A servo and a position light have to hang under the tail end of a helicopter drone. Design their holder; ten a year.

The datum is where the tail shaft crosses the boom's axis.
- Above: a round metal sleeve, 48 across, with an M3 thread on each side at 50 ahead. A clamping lug, 13 wide, hangs under it from 80 to 68 ahead, down to 32 below the axis.
- Servo: case 35.5 x 15, ears 49 long with screw holes 43 apart on the centreline, 22 deep below the ears. It stands upright. Its output shaft is 39.5 ahead and 8 from the case's aft end, and the ears' undersides are 40.6 below the axis. It takes 2.9 mm tapping screws.
- Light: 5 mm, facing forward, 12 to the left and 52 below. Leads enter from the front.

The servo pushes sideways with up to 90 N. Stones and grass may hit it from below.

Sleeve, servo and light lie at different heights and face different ways. A printed nylon frame joins them in one piece without tooling, which suits ten a year.

Two cheeks, 3 thick, reach up outside the sleeve to its M3 screws. Between them, two blocks are hollowed to the sleeve's 48, so the holder cannot rock about the screws when something strikes it from below. The hollow lies 0.2 low, so the holder is pressed up against the sleeve while the screws are tightened. The servo's push runs along the screws; it tries to roll the holder round the sleeve, and the screws hold that. The blocks begin 10 behind the clamping lug, which stays free.

The servo drops into a window with 0.5 of play all round, and its ears rest on a shelf 6 thick. That depth gives the tapping screws enough nylon to bite, in holes of 2.3. The shelf's top is 8.6 below the lug.

The cheeks run down to 1 below the servo's case, but they stand 48 apart: with nothing between, a stone or stalk that comes up there would strike the servo. So a floor 3 thick joins the cheeks' lower edges from 28 to 70 ahead, and covers the case, which lies from 31.5 to 67 ahead. Between floor and front wall 19 stay open, so that the light can be put in from below. Windows in the cheeks save weight and let air through. A front wall, 3 thick, holds the light in a hole of 5.1 and passes the leads through one of 8.

The model, in build123d:

```python
"""Tail bracket. Cups the tail housing's sleeve and frames the servo."""

from build123d import *

BOOM_Z = 366
GEAR_MODULE, GEAR_TEETH, PINION_TEETH = 2, 79, 17
LAY_X = -GEAR_MODULE * (GEAR_TEETH + PINION_TEETH) / 2
TAIL_BELT_PITCH = 3
TAIL_BELT_TEETH = 967
TAIL_PULLEY_TEETH = 30
TAIL_X = LAY_X + TAIL_BELT_PITCH * (TAIL_BELT_TEETH - TAIL_PULLEY_TEETH) / 2
SIDES = (-1, 1)
UP = (0, 0, 1)
AFT = (1, 0, 0)
CLEAR = {2.5: 2.9, 3: 3.4, 4: 4.5, 5: 5.5, 6: 6.6, 8: 9}


def at(point, way=UP, x=None):
    """A place whose z axis points the given way."""
    return Location(Plane(point, x_dir=x, z_dir=way))


def rounded(corners, radius=0):
    """A face from corners (u, v), or (u, v, radius) where it has a radius of its own."""
    face = Face(Wire.make_polygon([c[:2] for c in corners]))
    for u, v, *own in corners:
        if r := own[0] if own else radius:
            face = face.fillet_2d(r, [face.vertices().sort_by_distance((u, v, 0))[0]])
    return face if face.normal_at().Z > 0 else -face


def turn(points, mode=Mode.ADD):
    add(Solid.revolve(Face(Wire.make_polygon([(r, 0, z) for r, z in points])), 360, Axis.Z), mode=mode)


def hole(d, depth, lead=0):
    """Drills down from each current location."""
    turn([(0, 0), (d / 2 + lead, 0), *([(d / 2, -lead)] if lead else []), (d / 2, -depth), (0, -depth)], Mode.SUBTRACT)


def bar(a, b, d, mode=Mode.ADD):
    way = Vector(b) - Vector(a)
    add(Solid.make_cylinder(d / 2, way.length, Plane(a, z_dir=way)), mode=mode)


def block(x0, x1, y0, y1, z0, z1, radius=0, mode=Mode.ADD):
    """A box between its faces, with its upright edges rounded."""
    face = rounded([(x0, y0), (x1, y0), (x1, y1), (x0, y1)], radius)
    add(Solid.extrude(face, (0, 0, z1 - z0)).moved(Pos(0, 0, z0)), mode=mode)


BALL_HALF = 4.5
MINI_SERVO = (35.5, 15, 49, 43, 0, 7, 22, 8)
HORN_RISE = 6.6


def servo_holes(servo):
    length, _, _, pitch, across, _, _, shaft = servo
    return sorted({(shaft - length / 2 + a * pitch / 2, b * across / 2) for a in SIDES for b in SIDES})


def servo_window(servo):
    length, width, *_, shaft = servo
    return rounded([(shaft + 0.5, -width / 2 - 0.5), (shaft + 0.5, width / 2 + 0.5), (shaft - length - 0.5, width / 2 + 0.5), (shaft - length - 0.5, -width / 2 - 0.5)], 1.6)


EYE = 4
HOUSING_D = 48
HOUSING_PIN_X = -50
TAIL_HORN, TAIL_ROD_DROP, RING_FACE = 18, 25, 17
TAIL = Pos(TAIL_X, 0, BOOM_Z)
TAIL_SERVO = TAIL * at((-RING_FACE - BALL_HALF - TAIL_HORN, 0, -TAIL_ROD_DROP - EYE / 2 - HORN_RISE - MINI_SERVO[5]), UP, AFT)
BRACKET_T, SHELF_T, LIGHT_SPOT = 3, 6, (-92, 0, -52)

servo = Pos(TAIL_SERVO.position - TAIL.position)
x, _, z = servo.position
front, rear, low = LIGHT_SPOT[0], x + 16, z - MINI_SERVO[6] - 1
cheek = rounded([(HOUSING_PIN_X - 8, 7, 5), (HOUSING_PIN_X + 8, 7, 5), (HOUSING_PIN_X + 8, -22), (rear, z), (rear, low), (front, low), (front, -26), (HOUSING_PIN_X - 16, -22)], 2)
with BuildPart() as bracket:
    for k in SIDES:
        extrude(Plane.XZ.offset(-k * (HOUSING_D + BRACKET_T) / 2) * (cheek - rounded([(front + 5, low + 4), (rear - 5, low + 4), (rear - 5, z - 7), (front + 5, z - 7)], 2)), BRACKET_T / 2, both=True)
        block(HOUSING_PIN_X - 8, HOUSING_PIN_X + 8, *sorted((k * 11, k * HOUSING_D / 2)), -25, -6)
    bar((HOUSING_PIN_X - 9, 0, -0.2), (HOUSING_PIN_X + 9, 0, -0.2), HOUSING_D - 0.02, Mode.SUBTRACT)
    block(front, rear, -HOUSING_D / 2, HOUSING_D / 2, z - SHELF_T, z)
    block(front, front + BRACKET_T, -HOUSING_D / 2, HOUSING_D / 2, low + 2, -28)
    block(-70, -28, -HOUSING_D / 2 - BRACKET_T, HOUSING_D / 2 + BRACKET_T, low - BRACKET_T, low)  # the floor, which keeps stones and stalks off the servo
    extrude(servo * servo_window(MINI_SERVO), SHELF_T + 1, both=True, mode=Mode.SUBTRACT)
    with Locations(servo), Locations(*servo_holes(MINI_SERVO)):
        hole(2.3, SHELF_T)
    bar((HOUSING_PIN_X, -HOUSING_D, 0), (HOUSING_PIN_X, HOUSING_D, 0), CLEAR[3], Mode.SUBTRACT)
    for y, d in ((-12, 5.1), (12, 8)):  # for the position light, and for the leads
        bar((front, y, LIGHT_SPOT[2]), (front + BRACKET_T, y, LIGHT_SPOT[2]), d, Mode.SUBTRACT)

result = bracket.part
```
